Dirt and fingers must stay out of the hollow foot of a robot arm, whose round opening, 144 mm across, lies in the mounting face and is 30 mm deep. This part closes it, and must not touch the machine below. A 9 mm cable enters the room from one side, with its axis 15 mm above the mounting face, and reaches to about 56 mm from the centre. A technician takes the part out by hand, without tools, whenever the earth screws inside are checked. It carries no load but its own grip; oil mist and coolant may reach it. Demand is 1,500 a year.

Held by its own squeeze, the plug needs no screws. It is moulded in NBR, which stands oil, and is 145 mm across: 0.5 mm larger than the hole on each side.

The floor is 3 mm thick. Its edge lies 1 mm inside the mounting face and its centre 4 mm higher, to keep it off the machine. A rim 5 mm high and 3 mm thick presses on the bore, and a 1 mm chamfer leads it in.

A flat floor would touch the machine. The squeeze shortens it by 0.5 / 72.5 = 0.7%, and a flat rubber disc of this size and thickness buckles at about 0.14%, even with its edge held firmly. The bore presses a little above the middle of a flat floor's thickness, and the floor's weight helps, so it would bulge downward: by some 4 mm at least, where only 1 mm is free. So the floor is a shallow cone. Most of it lies above the bore's pressure, and the squeeze lifts it away from the machine: its rise grows from 4 mm to at most √(4² + 2 × 0.5 × 69.5) = 9.2 mm. It still passes under the cable: 56 mm from the centre its top stays below 7 mm, and the cable's underside is 10.5 mm up.

A flat plug in a blind hole gives fingers nothing to hold. So a well 40 mm across and 10 mm deep is moulded into the underside, with a 3 mm rib across it to pinch. That leaves 18.5 mm on each side of the rib. The well's wall and rib reach down past the rising floor to the level of its edge, so the rib keeps its full 10 mm. The well lies near the edge, where a pull peels the rim out little by little, and on the side away from the cable, because its roof reaches 14 mm up, and the squeeze lifts it by up to 5 mm more. Its walls have 2° of draft. Where the wall stands out below the floor, its outside leans the wrong way by 0.1 mm, which the rubber gives as it leaves the mould.

CAD program (CadQuery, mm):

```python
"""Foot plug."""

import cadquery as cq

FOOT_ROOM_R = 72

PLUG_Z, PLUG_WALL, PLUG_RIM, PLUG_SQUEEZE = 1, 3, 5, 0.5  # closes the foot from below
PLUG_RISE = 4  # from the floor's edge to its centre, so that the squeeze lifts it off the machine
GRIP_Y, GRIP_R, GRIP_DEPTH = -42, 20, 10  # a well near its rim with a rib to pull it out by


def grip_wells():
    wells = cq.Sketch().circle(GRIP_R).rect(PLUG_WALL, 2 * GRIP_R + 1, mode="s").clean()
    return cq.Workplane("XY", origin=(0, GRIP_Y, PLUG_Z)).placeSketch(wells).extrude(GRIP_DEPTH, taper=2)


r, top = FOOT_ROOM_R + PLUG_SQUEEZE, PLUG_Z + PLUG_RIM
section = (
    cq.Sketch()
    .polygon([
        (0, PLUG_Z + PLUG_RISE),
        (r - PLUG_WALL, PLUG_Z),
        (r, PLUG_Z),
        (r, top),
        (r - PLUG_WALL, top),
        (r - PLUG_WALL, PLUG_Z + PLUG_WALL),
        (0, PLUG_Z + PLUG_WALL + PLUG_RISE),
        (0, PLUG_Z + PLUG_RISE),
    ])
    .vertices(cq.selectors.NearestToPointSelector((r, top, 0)))
    .chamfer(1)
    .reset()
    .vertices(cq.selectors.NearestToPointSelector((r - PLUG_WALL, PLUG_Z + PLUG_WALL, 0)))
    .fillet(1)
    .reset()
)
grip = (
    cq.Workplane("XY", origin=(0, GRIP_Y, PLUG_Z))
    .circle(GRIP_R + PLUG_WALL)
    .extrude(GRIP_DEPTH + PLUG_WALL, taper=2)
)

result = (
    cq.Workplane("XZ")
    .placeSketch(section)
    .revolve(360, (0, 0, 0), (0, 1, 0))
    .union(grip)
    .cut(grip_wells())
)
```
